The load-bearing half of a robot's thigh, between hip and knee. 240 a year, indoors; thigh up to 35 thick. Datum: lift axis; x to the knee, z up, in mm.

- Lift pin: 3 × 23, head 4.8, along y at x 0. The hip's fork fills y −7.2 to 3.8. Its arm rises at 25°; the thigh moves from −20 to 62°.
- Gear sector: y 4.75 to 7.45, driving a 2.5 mm pin 9 out, 10° above x, with 90 N. Its pinion, 17.6 across, turns 20.95 behind the lift axis and goes on from +y.
- Guard on the sleeve round the hip's arm: a ball's shell under the lift joint, radius 15.6 to 17.6 about the origin, y −5.2 to 9.2, ending 2.7 past the lift axis along the arm.
- Knee pin: 3 × 24 at x 100. The shin's head is 15.2 wide and bends 20 to 120°.
- Knee servo: shaft x 44, top y −4, facing −y, case 23.5 × 8 × 17. Its rod pushes the shin with 135 N.
- Spring pin: 2 × 12 at (52.5, −9.3), spring at y −1.7.
- Upper half: 5 mm screw bosses at (15, ±9.5, 0) and (70.5, ±8.6, −3).
- The joints need end stops. No screws visible from above.

All the pins belong in one piece, or the seam would decide whether the pivots are parallel. So this half has the lugs for the lift pin and the whole knee knob, and the upper half closes the shell and stiffens it against twisting. It is printed in nylon powder with a 1.2 mm wall. The pivots are then reamed in line.

The sector's pin sits in a clevis, held on both sides of the sector. The knee servo is screwed to two posts, and a keel between them braces them against the rod's push. The same 135 N must pass from knob to shell, so the knob's solid cheeks run back to the front screws at x 70.5.

The seam drops 3 mm along the middle, which gives a driver a way to the servo, and climbs again before the knob. The edges of the openings stop both joints about 3° past their ranges; the edge that stops the thigh at its highest is on the upper half, the other three are on this one. Screw heads lie in deep holes underneath.

The part in build123d (millimetres):

```python
"""Lower thigh."""

import functools
import math
from build123d import *

SLOPE = 25  # the sleeves rise at this angle
THIGH = 100
LIFT_RANGE = (-20, 62)  # thigh above level
KNEE_RANGE = (20, 120)  # bend from straight
OVERRUN = 3  # the stop faces meet so many degrees past a range
GAP = 0.6  # between shells that move on each other
SERVO_X = (-18, 5.5)
SERVO_W = 8
TAB_Z = (-5.5, -4.3)
TAB_HOLES = (-20.25, 7.75)
POCKET = 0.2  # play round a bought part in nylon
SECTOR_Z = (0.75, 3.45)
DRIVE_ARM = 9
DRIVE_EYE = 3
SECTOR_PLAY = 0.15
PIN_D, LEVER_PIN_D, SPRING_PIN_D = 3, 2.5, 2  # headed pins in the bearings, a knurled hinge pin in the knee, DIN 1472 grooved pins for the others
PIVOT_PIN_L = 23
LEVER_PIN_L = 8
PIVOT_HEAD = (4.8, 1)
FLANGE_W = 0.6
COLLAR_D = 4.4
END_PLAY = 0.1
PIN_SEAT, LEVER_PIN_SEAT, SPRING_PIN_SEAT = (d - 0.03 for d in (PIN_D, LEVER_PIN_D, SPRING_PIN_D))  # reamed for a press fit in nylon
SERVO_Y = 4  # top of the lift and knee servos, beside the leg's middle plane
LIFT_SECTOR_TURN = 10
KNEE_SERVO_X = 44
SPRING_Y = -1.7
SPRING_END = (52.5, -9.3)
SPRING_D = 6
PILOT, CLEAR, SPOT = 1.6, 2.4, 4.6  # for 2 mm thread-forming screws: pilot, clearance, counterbore
BOSS_D, TUBE_D, SPIGOT_H, SEAT = 5, 7.4, 1.2, 3.6  # the bosses that draw two halves together; the screw's head lies SEAT under the seam
WALL = 1.2
CHIN_T = 2
CHIN_X = 2.7
CHIN_Y = (-5.2, 9.2)
YOKE_Y = (-7.2, 3.8)
FORK_Y = (-4.9, 1.5)
TONGUE_Z = (-8.2, 4.4)
HUB_R = 6
BALL_R = 15
KNOB_R = 12
HEAD_R = 10.3
THIGH_SKIN = [(4.5, None), (13, 14.6), (32, 15.5), (50, 15.2), (70, 13.2), (82, 11.4), (90, 10.7), (96.4, None)]
SHIN_SKIN = [(4.6, None), (12, 9.7), (25, 11.2), (40, 12), (58, 11.3), (70, 9.9), (77, 9.3), (82.4, None)]
SEAM_DIP, SEAM_Z = 21, -3  # from this station the seam drops, so that a driver reaches the knee servo and the rod passes the front screws
SEAM_RISE = 73.5  # here it climbs over the neck, and leaves the knob and both knee stops in one piece
THIGH_SCREWS = [(x, side * y, z) for x, y, z in ((15, 9.5, 0), (70.5, 8.6, SEAM_Z)) for side in (1, -1)]  # a pair at each end closes the shell against twisting
BALL_SLOT, BALL_SKIRT, PINION_WAY = (-4.4, 8.2), -6.6, (9.3, 35)  # for the yoke's tongue and the lift gears; beside the tongue the ball closes further; width and angle where the pinion goes in
LUG_D, LUG_Y, LUG_IN, CAP_D, NEST = 7, 12, -8.1, 5, 0.3  # the lower half's lugs round the lift pin, the upper half's caps over its ends, and the play between the halves
CHEEK_Y = 7.9
STOP_STEP = 45  # a step so far above the shin's axis meets the knob's hood edge-on when the leg is straightened
MINUS = Mode.SUBTRACT


def sin(angle):
    return math.sin(math.radians(angle))


def cos(angle):
    return math.cos(math.radians(angle))


def leg_of(radius, x):
    """The other leg of a right triangle: a ball's radius at x from its centre."""
    return math.sqrt(round(radius**2 - x**2, 9))


def across(width, middle=0):
    return middle - width / 2, middle + width / 2


def grown(span, by):
    return span[0] - by, span[1] + by


def tipped(points, angle):
    """Points (x, z) turned about y, +x going down."""
    return [(x * cos(angle) + z * sin(angle), z * cos(angle) - x * sin(angle)) for x, z in points]


def block(x, y, z):
    return Solid.make_box(x[1] - x[0], y[1] - y[0], z[1] - z[0], Plane((x[0], y[0], z[0])))


def round_y(d, y, x=0, z=0):
    return Solid.make_cylinder(d / 2, y[1] - y[0], Plane((x, y[0], z), x_dir=(0, 0, 1), z_dir=(0, 1, 0)))


def round_z(d, z, x=0, y=0):
    return Solid.make_cylinder(d / 2, z[1] - z[0], Plane((x, y, z[0])))


def prism_y(points, y):
    return Solid.extrude(Face(Wire.make_polygon([(x, y[0], z) for x, z in points])), (0, y[1] - y[0], 0))


def outline(runs, point):
    """A face from runs of points: two make a line, three an arc, more a spline. Gaps between runs are closed by lines."""
    edges = []
    for run, following in zip(runs, [*runs[1:], runs[0]]):
        p = [Vector(point(*q)) for q in run]
        if len(p) > 1:
            edges.append(Edge.make_line(*p) if len(p) == 2 else Edge.make_three_point_arc(*p) if len(p) == 3 else Edge.make_spline(p))
        if (p[-1] - Vector(point(*following[0]))).length > 1e-6:
            edges.append(Edge.make_line(p[-1], point(*following[0])))
    return Face(Wire(edges))


def turned_x(*runs):
    """Revolved about x from runs of (x, radius)."""
    return Solid.revolve(outline(runs, lambda x, r: (x, 0, r)), 360, Axis.X)


def ball_run(centre, radius, start, end):
    """The arc of a ball's outline between two stations."""
    return [(x, leg_of(radius, x - centre)) for x in (start, (start + end) / 2, end)]


def limb(skin, length, first, last, inset=0):
    """A limb with a ball at each end, or the room in it."""
    start = ball_run(0, first - inset, inset - first, skin[0][0])
    end = ball_run(length, last - inset, skin[-1][0] + inset * 0.6, length + last - inset)
    return turned_x(start, [start[-1], *((x, r - inset) for x, r in skin[1:-1]), end[0]], end)


def polar(radius, angle):
    return radius * cos(angle), radius * sin(angle)


def draw_bosses(screws):
    """What a pair of halves keeps of its room for the screws, which are given by their points in the seam: tubes below it, bosses above."""
    return [s for x, y, z in screws for s in (round_z(TUBE_D, (-20, z), x, y), round_z(BOSS_D, (z, 20), x, y))]


def lower_screw_features(screws, gap=0):
    for at in screws:
        add([Pos(at) * round_z(d, z) for d, z in ((BOSS_D + GAP, (-SPIGOT_H - gap, 1)), (CLEAR, (-SEAT, 0)), (SPOT, (-20, -SEAT)))], mode=MINUS)


PLATE_Y = SERVO_Y + TAB_Z[1], YOKE_Y[1]  # the lift servo's tabs lie on this plate
CHIN_R = BALL_R + GAP, BALL_R + GAP + CHIN_T
KNEE = Pos(THIGH, 0, 0)
KEEL_X, KEEL_Y = (14, THIGH_SCREWS[2][0] + 1), (3.5, 5.5)
CHEEK_X = THIGH_SCREWS[2][0]  # the knob's solid cheeks reach back to the front screws, and carry the rod's thrust past the seam's corner
DRIVE_PIN = polar(DRIVE_ARM, LIFT_SECTOR_TURN)
SECTOR_SLOT = grown((SERVO_Y + SECTOR_Z[0], SERVO_Y + SECTOR_Z[1]), SECTOR_PLAY)
DRIVE_PIN_Y = across(LEVER_PIN_L, sum(SECTOR_SLOT) / 2 + 0.2)
CLEVIS_X = DRIVE_PIN[0] + DRIVE_EYE + 0.5, THIGH_SCREWS[0][0]  # the wall that joins the clevis's cheeks in front of the sector's tail
KNEE_POST_Y = -SERVO_Y - TAB_Z[0], 7  # from the servo's tabs


def knee_posts(z):
    """The two posts to which the knee servo is screwed."""
    rear, front = (KNEE_SERVO_X + x for x in grown(SERVO_X, POCKET))
    return [block(x, KNEE_POST_Y, z) for x in ((rear - 4.4, rear), (front, front + 5.4))]


@functools.cache
def thigh_shell():
    lowest, highest = LIFT_RANGE[0] - SLOPE - OVERRUN, LIFT_RANGE[1] - SLOPE + OVERRUN
    straight, folded = KNEE_RANGE[0] - OVERRUN, KNEE_RANGE[1] + OVERRUN
    neck_r = leg_of(HEAD_R, SHIN_SKIN[0][0]) + 0.2
    with BuildPart() as room:
        add(limb(THIGH_SKIN, THIGH, BALL_R, KNOB_R, WALL))
        add(draw_bosses(THIGH_SCREWS), mode=MINUS)
        add(knee_posts((-20, SEAM_Z)), mode=MINUS)
        add(block(KEEL_X, KEEL_Y, (-20, -SERVO_W / 2 - 2 * POCKET)), mode=MINUS)  # the keel braces the posts against the rod's thrust
        add(block(across(6, SPRING_END[0]), (-20, FORK_Y[0] - 0.3), (-20, -5.5)), mode=MINUS)  # rib for the spring's pin
        for y, reach in (((-20, LUG_IN), LUG_D / 2), ((SECTOR_SLOT[1], 20), CLEVIS_X[1])):  # cheeks under the lift pin; the longer one takes the sector's drive pin
            add(block((-LUG_D / 2, reach), y, (-20, 0)), mode=MINUS)
            add(round_y(LUG_D, y), mode=MINUS)
        add(block(CLEVIS_X, (DRIVE_PIN_Y[0], 20), (-20, 0)), mode=MINUS)
        for y in ((-20, -CHEEK_Y), (CHEEK_Y, 20)):
            add(block((CHEEK_X, THIGH + 20), y, (-20, 20)), mode=MINUS)
    with BuildPart() as shell:
        add(limb(THIGH_SKIN, THIGH, BALL_R, KNOB_R))
        add(room.part, mode=MINUS)
        # the slot for the yoke's tongue; its ends are the lift's stops
        for y, under in ((BALL_SLOT, BALL_SKIRT), (grown(PLATE_Y, GAP), TONGUE_Z[0])):
            slot = prism_y([*tipped([(0, TONGUE_Z[1]), (-22, TONGUE_Z[1])], highest), (-25, 0), *tipped([(-22, under), (0, under)], lowest)], y)
            add(slot - round_y(3 * LUG_D, (SECTOR_SLOT[1], 20)), mode=MINUS)
        # the opening for the shin; the hood's edge and the scoop are the knee's stops
        opening = prism_y([*tipped([(20, 0)], straight - STOP_STEP), (16, -16), *tipped([(18, -neck_r), (0, -neck_r)], folded), (0, 0)], (-CHEEK_Y, CHEEK_Y))
        add(KNEE * (opening & round_y(2 * KNOB_R + 1.6, (-20, 20))), mode=MINUS)
        scoop = [(x, r + 0.2) for x, r in SHIN_SKIN[1:5]]
        add(KNEE * Rot(0, folded, 0) * turned_x(ball_run(0, KNOB_R + 0.3, KNOB_R + 0.3, 7.8), scoop, [(scoop[-1][0], 0)]), mode=MINUS)
    return shell.part


def below_thigh_seam(play):
    """The lower half's share: with the knob and the lugs, without the caps."""
    (right, left), rise = grown((-LUG_Y, LUG_Y), play), SEAM_RISE - play
    with BuildPart(mode=Mode.PRIVATE) as share:
        add(prism_y([(-30, -30), (130, -30), (130, 20), (rise + 20 - SEAM_Z, 20), (rise, SEAM_Z), (SEAM_DIP, SEAM_Z), (SEAM_DIP - 2, 0), (-30, 0)], (-30, 30)))
        add(round_y(LUG_D + 2 * play, (right, left)))
        add([round_y(CAP_D + 2 * (NEST - play), y) for y in ((-30, right), (left, 30))], mode=MINUS)
    return share.part


with BuildPart() as half:
    add(thigh_shell())
    add(below_thigh_seam(0), mode=Mode.INTERSECT)
    add(knee_posts((SEAM_Z, SERVO_W / 2)))
    (x, z), outer = DRIVE_PIN, (SECTOR_SLOT[1], DRIVE_PIN_Y[1])
    add(prism_y([(HUB_R + 0.4, -1), (HUB_R + 0.4, z + DRIVE_EYE - 1), (HUB_R + 1.4, z + DRIVE_EYE), (x + 1, z + DRIVE_EYE), (CLEVIS_X[1], 0), (CLEVIS_X[1], -5), (CLEVIS_X[0], -5), (x, -2)], (DRIVE_PIN_Y[0], SECTOR_SLOT[0])))
    add([round_y(2 * DRIVE_EYE, outer, x, z), block(across(2 * DRIVE_EYE, x), outer, (0, z))])
    add(round_y(COLLAR_D, (LUG_IN, YOKE_Y[0] - FLANGE_W - END_PLAY)))
    lower_screw_features(THIGH_SCREWS)
    reach = 90 + math.degrees(math.asin(CHIN_X / leg_of(CHIN_R[0], CHIN_Y[1]))) + SLOPE - LIFT_RANGE[0] + OVERRUN
    sweep = turned_x(*(ball_run(0, r, side * r, -side * r) for r, side in ((CHIN_R[0] - GAP + 0.1, 1), (CHIN_R[1] + GAP, -1))))
    add(sweep & prism_y([(0, 0), (0, -30), polar(40, reach - 180)], grown(CHIN_Y, GAP)), mode=MINUS)  # slit for the sleeve's guard, with the leg low
    add(prism_y([polar(r, 180 + angle) for r, angle in ((LUG_D, 0), (20, 0), (20, PINION_WAY[1]), (LUG_D, PINION_WAY[1]))], (0, PINION_WAY[0])), mode=MINUS)
    add(block((15, 60), (0, SPRING_Y + SPRING_D / 2 + 0.7), (-12.6, -SERVO_W / 2)), mode=MINUS)  # way for the lift spring
    for x in TAB_HOLES:
        add(round_y(PILOT, (KNEE_POST_Y[0], KNEE_POST_Y[1] + 0.5), KNEE_SERVO_X + x), mode=MINUS)
    add(round_y(PIN_D, (-LUG_Y, LUG_Y)), mode=MINUS)
    add(round_y(PIVOT_HEAD[0] + 2 * POCKET, (-LUG_Y, LUG_Y - PIVOT_PIN_L)), mode=MINUS)
    add(round_y(PIN_SEAT, (-20, 20), THIGH), mode=MINUS)  # the knee pin's black ends lie flush in the knob, and have no plugs
    add(round_y(LEVER_PIN_SEAT, DRIVE_PIN_Y, *DRIVE_PIN), mode=MINUS)
    add(round_y(SPRING_PIN_SEAT, (-20, KNEE_POST_Y[1]), *SPRING_END), mode=MINUS)  # right through, so that the pin can be driven out
    add([round_y(SPRING_PIN_D + GAP, (KNEE_POST_Y[1], 20), *SPRING_END), round_y(LEVER_PIN_D + 2, (DRIVE_PIN_Y[1], LUG_Y), *DRIVE_PIN)], mode=MINUS)  # room for a punch

result = half.part
```
